This body of a three-jaw chuck for a rotary table must centre work within 0.15 mm at 500 N a jaw, among chips and oil, and never unscrew in use; 1,500 a year. From the middle of its face, z up, it seats at z -27.5 on a plate whose nose rises 16.5 mm: a 13.4 mm waist for 5 mm, a 13.97 mm register for 3.5 mm, then M14 x 1. Round it turns a scroll with a 28 mm bore (28.7 mm above z -13.5), a 62.5 mm ring from z -13 to -20 and a 57.6 mm spigot whose spiral reaches up to z -8, held by a 28 x 1.5 mm circlip; three jaws at 120°, 9.9 mm wide with a 5.5 mm neck from z -1.2 to -5.5 and teeth down to z -9.9, slide radially, each in its own guide, as their teeth are stepped by a third of the spiral's pitch, and a tommy bar with a 4.9 mm tip, 9 mm long, holds it.

Centring starts at the nose, so the 14 mm register bore and the thread above it are cut in one chucking. The body is turned from C45, 63 mm across, and its hub is ground to 27.97 mm for the scroll. The register bore is 10 mm deep and the thread 8.5 mm, of which the nose fills 6.5 mm. Two M4 set screws, 3 mm above the seat, press on the nose's waist and keep the chuck from unscrewing; any burr they raise stays clear of the register. A 58 mm recess takes the scroll's spigot, and a groove in the hub takes the circlip. The three guides are 10 mm wide, with ribs 4.3 mm thick that leave a 6 mm gap for the jaw's neck and stop the jaws lifting. The guides run out through the rim, so a cutter can pass and the jaws can be taken out. Three 5 mm holes for the tommy bar lie between them. One, two and three dots on the face pair each guide with its jaw.

CAD program (build123d, mm):

```python
"""Chuck body."""

from build123d import *

PLAY = 0.05
EDGE = 0.5
DRILL_POINT = 0.18  # length of a 140 degree point, as a share of the diameter
PITCH = {3: 0.5, 4: 0.7, 5: 0.8, 6: 1, 8: 1.25, 14: 1}  # metric threads
NOSE_D = 14
HUB_SCREW_Z = 3
CHUCK_D = 63
CHUCK_T = 13
CHUCK_HUB_D = 28
CHUCK_H = 27.5
CHUCK_TAP_L = 18.5
SCROLL_D = 58
HUB_ROOT = 28.3
CEILING = -7.8
SCROLL_PLAY = 0.03
GUIDE_W, NECK_W, RIB_TOP, RIB_BOTTOM, GUIDE_FLOOR = 10, 6, -1.2, -5.5, -10.5
BAR_D = 5
BAR_Z = -4.3
BAR_L = 10
RING_T = 7
DOT_D = 2
DOT_H = 0.3
DOT_STEP = 3
GUIDE_DOT = (27, 8)
CLIP_T, CLIP_GROOVE, CLIP_SLOT = 1.5, 26.6, 1.6  # circlip DIN 471 28 x 1.5
CLIP_Z = -CHUCK_T - RING_T - PLAY - CLIP_T


def radial(angle, radius, z):
    """A place on a round wall, with its z axis pointing outward."""
    return Rot(Z=angle) * Pos(radius, 0, z) * Rot(Y=90)


def section(*points, plane=Plane.XZ):
    with BuildSketch(plane) as sketch:
        Polygon(*points, align=None)
    return sketch.sketch


def drilled(d, length, core, depth):
    """A reamed or threaded hole down from z = 0, with its core hole drilled further."""
    with BuildPart() as hole:
        revolve(section((0, 1), (d / 2, 1), (d / 2, -length), (core / 2, -length), (core / 2, -depth), (0, -depth - core * DRILL_POINT)), Axis.Z)
    return hole.part


def tapped(d, thread, depth=None):
    return drilled(d, thread, d - PITCH[d], depth or thread + 3 * PITCH[d])


BAR_HOLES = [radial(a, CHUCK_D / 2, BAR_Z) for a in (60, 180, 300)]
HUB_SCREWS = [radial(a, CHUCK_HUB_D / 2, HUB_SCREW_Z - CHUCK_H) for a in (60, 180)]
GUIDE_DOTS = [Rot(Z=120 * guide) * Pos(GUIDE_DOT[0] - k * DOT_STEP, GUIDE_DOT[1]) for guide in range(3) for k in range(guide + 1)]

hub, r, clip = (CHUCK_HUB_D - SCROLL_PLAY) / 2, CHUCK_D / 2, CLIP_Z + CLIP_SLOT
with BuildPart() as chuck:
    revolve(section((0, 0), (r - EDGE, 0), (r, -EDGE), (r, PLAY - CHUCK_T), (SCROLL_D / 2, PLAY - CHUCK_T), (SCROLL_D / 2, CEILING),
                    (HUB_ROOT / 2, CEILING), (HUB_ROOT / 2, PLAY - CHUCK_T), (hub, PLAY - CHUCK_T),
                    (hub, clip), (CLIP_GROOVE / 2, clip), (CLIP_GROOVE / 2, CLIP_Z), (hub, CLIP_Z),
                    (hub, EDGE - CHUCK_H), (hub - EDGE, -CHUCK_H), (0, -CHUCK_H)), Axis.Z)
    add(Pos(Z=-CHUCK_H) * Rot(X=180) * tapped(NOSE_D, CHUCK_TAP_L, CHUCK_H), mode=Mode.SUBTRACT)
    for width, floor, top in ((GUIDE_W, RIB_TOP, 0), (NECK_W, RIB_BOTTOM, RIB_TOP), (GUIDE_W, GUIDE_FLOOR, RIB_BOTTOM)):
        with BuildSketch(Plane.XY.offset(floor)):
            with PolarLocations(r, 3):
                Rectangle(CHUCK_D, width)
        extrude(amount=top - floor, mode=Mode.SUBTRACT)
    with Locations(*BAR_HOLES):
        Hole(BAR_D / 2, BAR_L)
    with Locations(*HUB_SCREWS):
        Hole(4 / 2, CHUCK_HUB_D / 2)
    with Locations(*GUIDE_DOTS):
        Hole(DOT_D / 2, DOT_H)

result = chuck.part
```
